- Job: close the roof opening of a toy robot so that a child sees the gears below.
- Datum: floor under the middle hips; x forward, y left, z up.
- Opening, symmetrical about y = 0: (-25, 12), (-22, 29.5), (-5, 35), (54, 35), (52, 19), (48, 13). This is the outer edge of a rebate; its 2.2 mm ledge runs inside that edge, 1 mm below the roof given next. Around the rebate the shell has a frame raised 0.6 mm above that roof.
- Roof, to about 0.5 mm: crown at z 77.5 (x -24), 73.7 (x 20) and 67 (x 60). It falls to z 72, 64 and 56 at y 31, 35 and 34.
- The shell has six-sided holes, 2.4 mm over the flats, at (-17, ±25) below z 72 and (47.5, ±29) below z 61. The tight length runs from 1.7 to 5 mm below those heights, where the bosses end.
- A separate plug overlaps the front edge from x 46.5; its underside is 0.65 mm above the roof.
- Load: a child's thumbs. Indoor use.
- 60,000 a year.

The pane must be clear and survive thumbs, so it is polycarbonate, moulded in a polished cavity.

It follows the roof's curve. Its underside lies 0.05 mm above the ledge and its top stands 0.6 mm above the roof, flush with the raised frame, which makes it 1.55 mm thick and leaves 0.05 mm under the plug. All round, the outline is 0.2 mm smaller than the opening at its foot and less than 0.3 mm at its top, so it drops in without forcing.

Four 2.5 mm pegs press into the 2.4 mm holes. They end 4.5 mm below the given heights, inside the tight length. Each tapers out towards the pane, which stiffens its root and lets it leave the mould.

Raised panels add 0.7 mm, and three blisters rise 2 mm above the pane. The blisters are hollowed to a 1.5 mm wall, close to the pane's own thickness, so that they do not sink or distort the view. All of them end at x 44 or before, clear of the plug.

The upright sides of the pane, the panels and the blisters have 1° of draft, narrowing upward, inside the blisters too; without it they would scuff as they leave the polished cavity. This moves the top of a 2 mm side by only 0.035 mm. But the pane's edge lies 21 mm lower at its front corners than at the rear, and a draft begun at one level would widen the gap by 0.37 mm on the way up, so each corner's draft begins at its own height. The panels and blisters begin theirs at common levels, which makes them about 0.2 mm a side narrower at most, near the crown.

The model, in CadQuery:

```python
"""Rear window."""

import math
import cadquery as cq

FULL = 99                       # a blend that takes up half of each side
LIMB_WALL = 1.5
PEG = 2.5
SEAM_Z = 32
BODY_ROWS = [(-87, (10, 54.1), (14, 55.3), (13, 55.9), (9, 56.3), 56.5),
             (-85, (27, 24), (36, 54.2), (33, 69), (21, 75), 77),
             (-72, (37, 9), (43.5, 47), (39.5, 72), (26, 80), 82),
             (-54, (39.5, 5.5), (45, 37), (40, 72), (26.5, 79.5), 82),
             (-52, (39, 5), (43.8, 35.9), (39, 71.5), (26, 78.5), 81.5),
             (-24, (42, 5), (45, SEAM_Z), (41.5, 64), (31, 72), 77.5),
             (20, (42, 5), (45, SEAM_Z), (42, 54), (35.5, 64.3), 74),
             (60, (40.5, 5), (44, SEAM_Z), (41, 47), (34.5, 56.5), 68),
             (100, (32.5, 5), (37, SEAM_Z), (35, 39), (28, 45.5), 53.5),
             (120.5, (25.5, 5.5), (31, SEAM_Z), (29.5, 38), (23, 44), 48.5),
             (121.5, (15, 30.8), (20, SEAM_Z), (19, 32.6), (14, 33), 33.2)]
BODY_BLEND, BODY_FLOW = (4, 3, 2.5, 2.5, FULL), (0, FULL, FULL, 0.7, 0.7, FULL, FULL, FULL, FULL, 3, 0)
REAR_WINDOW = [(-25, 12, 76), (-22, 29.5, 71), (-5, 35, 65), (54, 35, 55), (52, 19, 65), (48, 13, 67)]      # x, y, height of the pane's foot
WINDOW_PROUD = 0.6
WINDOW_SEAT = 1.0
BLISTER = 2
REAR_BLISTERS = [[(18, s * 21.5), (29, s * 21), (29, s * 26), (18, s * 28.5)] for s in (1, -1)] + [[(40, -3), (40, 3), (15, 13), (11.5, 0), (15, -13)]]
REAR_WINDOW_PEGS = [(-17, 25, 72), (47.5, 29, 61)]


def both(half):
    """A closed outline from its half on the side of +y."""
    return [(p[0], -p[1], *p[2:]) for p in half] + [p for p in reversed(half) if p[1]]


def pairs(spots):
    """Each spot and its twin across the middle."""
    return [(p[0], s * p[1], *p[2:]) for p in spots for s in ((1, -1) if p[1] else (1,))]


def inset(outline, d):
    """The outline with every side moved inward by d."""
    points = [cq.Vector(*p) for p in outline]
    sides = list(zip(points, points[1:] + points[:1]))
    turn = math.copysign(1, sum(a.cross(b).z for a, b in sides))
    normals = [cq.Vector(0, 0, turn).cross(b - a).normalized() for a, b in sides]
    moved = [p + (normals[i - 1] + normals[i]) * (d / (1 + normals[i - 1].dot(normals[i]))) for i, p in enumerate(points)]
    return [(p.x, p.y) for p in moved]


def rounded(outline, r=0.0, z=0.0):
    """A closed wire through the outline; r is the radius of all corners."""
    points, runs = [cq.Vector(*p, z) for p in outline], []
    for i, p in enumerate(points):
        if not r:
            runs.append((p,))
            continue
        a, b = points[i - 1] - p, points[(i + 1) % len(points)] - p
        half = a.getAngle(b) / 2
        leg = min(r / math.tan(half), 0.45 * a.Length, 0.45 * b.Length)
        middle = (a.normalized() + b.normalized()).normalized() * (leg * (1 - math.sin(half)) / math.cos(half))
        runs.append((p + a.normalized() * leg, p + middle, p + b.normalized() * leg))
    edges = []
    for run, after in zip(runs, runs[1:] + runs[:1]):
        if len(run) > 1:
            edges.append(cq.Edge.makeThreePointArc(*run))
        edges.append(cq.Edge.makeLine(run[-1], after[0]))
    return cq.Wire.assembleEdges(edges)


def prism(outline, z0, z1, r=0.0, draft=1.0):
    """A drafted extrusion: the outline lies at its root z0 and shrinks toward z1."""
    top = inset(outline, abs(z1 - z0) * math.tan(math.radians(draft)))
    return cq.Workplane(obj=cq.Solid.makeLoft([rounded(outline, r, z0), rounded(top, r, z1)], True))


def spans(points, blend, closed):
    """Control points of the straight runs and the rounded corners of a polygon."""
    n, out = len(points), []

    def leg(i, j):
        side = points[j] - points[i]
        return points[i] + side * (0.5 if blend[i] == FULL else min(blend[i] / side.Length, 0.45))

    for i in range(n):
        j = (i + 1) % n
        if blend[i]:
            out.append([leg(i, i - 1), points[i], leg(i, j)])
        if (closed or j) and not blend[i] == blend[j] == FULL:
            out.append([leg(i, j), leg(j, i)])
    return out


def quadratic(row):
    """Three control points for a run of two or three."""
    return [row[0], (row[0] + row[-1]) * 0.5, row[-1]] if len(row) == 2 else list(row)


def patch(net):
    """A biquadratic Bezier face from its net of control points."""
    rows = [quadratic(row) for row in zip(*[quadratic(row) for row in net])]
    # A ruled face gives the surface, whose poles are then set to the net
    face = cq.Face.makeRuledSurface(cq.Edge.makeBezier(rows[0]), cq.Edge.makeBezier(rows[2]))
    bounds = face._uvBounds()
    surface = face._geomAdaptor()
    surface.IncreaseDegree(2, 2)
    for i, row in enumerate(rows, 1):
        for j, point in enumerate(row, 1):
            surface.SetPole(i, j, point.toPnt())
    return face.trim(*bounds)


def patches(strips, blend):
    """A solid of smooth faces through strips of two or three rings, closed flat at both ends."""
    strips = [[spans(ring, blend, True) for ring in strip] for strip in strips]
    faces = [patch(net) for strip in strips for net in zip(*strip)]
    caps = [cq.Face.makeFromWires(cq.Wire.assembleEdges([cq.Edge.makeBezier(s) for s in ring]))
            for ring in (strips[0][0], strips[-1][-1])]
    return cq.Solid.makeSolid(cq.Shell.makeShell(faces + caps))


def sculpt(rings, blend, flow):
    """A smooth loft inside a cage of rings; blend rounds each ring's corners, flow rounds the loft at each ring."""
    columns = [spans(column, flow, False) for column in zip(*rings)]
    return patches([list(zip(*strip)) for strip in zip(*columns)], blend)


def shrink(rings, d):
    """A cage along X with its surface moved inward by d."""
    out = []
    for k, ring in enumerate(rings):
        end, moved = (k == 0) - (k == len(rings) - 1), []
        for i, p in enumerate(ring):
            if end:
                moved.append(p + cq.Vector(end * d, 0, 0))
                continue
            runs = [(b[i] - a[i]).normalized() for a, b in zip(rings[k - 1:k + 1], rings[k:k + 2])]
            way = (runs[0] + runs[1]) * 0.5
            a, b = (way.cross(q).normalized() for q in (p - ring[i - 1], ring[(i + 1) % len(ring)] - p))
            moved.append(p + (a + b) * (d / (1 + a.dot(b)) / way.Length))
        out.append(moved)
    return out


def ring(x, corners):
    """A cross-section from its corners (y, z) on the side of +y, listed from below."""
    return [cq.Vector(x, y, z) for y, z in corners] + [cq.Vector(x, -y, z) for y, z in reversed(corners)]


def frame(outline, z0, z1, r=0.0, wide=0.6):
    """A panel line round an outline, drafted on both its sides."""
    return prism(outline, z0, z1, r).cut(prism(inset(outline, wide), z0, z1, max(r - wide, 0), -1))


def studs(spots):
    """Pegs under a cover: a taper down past the given height z, then a straight grip."""
    r = PEG / 2
    profile = [(-8, 0), (-8, r + 0.35), (1.7, r), (4.2, r), (4.5, r - 0.3), (4.5, 0)]
    return [cq.Workplane(cq.Plane(origin=spot, xDir=(0, 0, -1), normal=(-0.28, 0.96, 0)))
            .polyline(profile).close().revolve(360, (0, 0), (1, 0)) for spot in spots]


def body_skin(depth=0.0):
    rings = [ring(x, [floor, wide, lower, upper, (0.5 * upper[0], crown)]) for x, floor, wide, lower, upper, crown in BODY_ROWS]
    return cq.Workplane(obj=sculpt(shrink(rings, depth) if depth else rings, BODY_BLEND + BODY_BLEND[::-1], BODY_FLOW))


def blisters(outlines, depth=0.0):
    # The draft starts just below the pane
    skin = body_skin(depth - WINDOW_PROUD - BLISTER)
    return [skin.intersect(prism(inset(outline, depth), 65, 80, 2 - depth)) for outline in outlines]


def window(outline, spots, panels, raised):
    # Every corner is 0.2 inside the opening at its own foot, so that the draft leaves an even gap on the sloping roof
    edge = both(outline)
    root = [inset(edge, 0.2 - (z - 50) * math.tan(math.radians(1)))[i] for i, (_, _, z) in enumerate(edge)]
    pane = body_skin(-WINDOW_PROUD).intersect(prism(root, 50, 95, 1.5))
    panel_skin = body_skin(-WINDOW_PROUD - 0.7)
    for part in [panel_skin.intersect(p) for p in panels] + blisters(raised):
        pane = pane.union(part)
    pane = pane.cut(body_skin(WINDOW_SEAT - 0.05))
    for hollow in blisters(raised, LIMB_WALL):
        pane = pane.cut(hollow)
    body = body_skin()
    for stud in studs(pairs(spots)):
        pane = pane.union(stud.intersect(body))
    return pane


# The panels' draft starts just below the pane
panels = [frame([(-13, -22), (-3, -22), (-3, 22), (-13, 22)], 72, 80, 2, 1.4)]
arch = [(8, 0), (12, 17), (12, 31), (14, 31), (14, 19.5), (44, 17), (44, 15), (13.8, 16.5), (9.8, 0)]
panels += [prism(outline, 64, 80) for outline in (both(arch), *[[(19, s * 31), (44, s * 24), (44, s * 25.5), (19, s * 32.5)] for s in (1, -1)])]

result = window(REAR_WINDOW, REAR_WINDOW_PEGS, panels, REAR_BLISTERS)
```
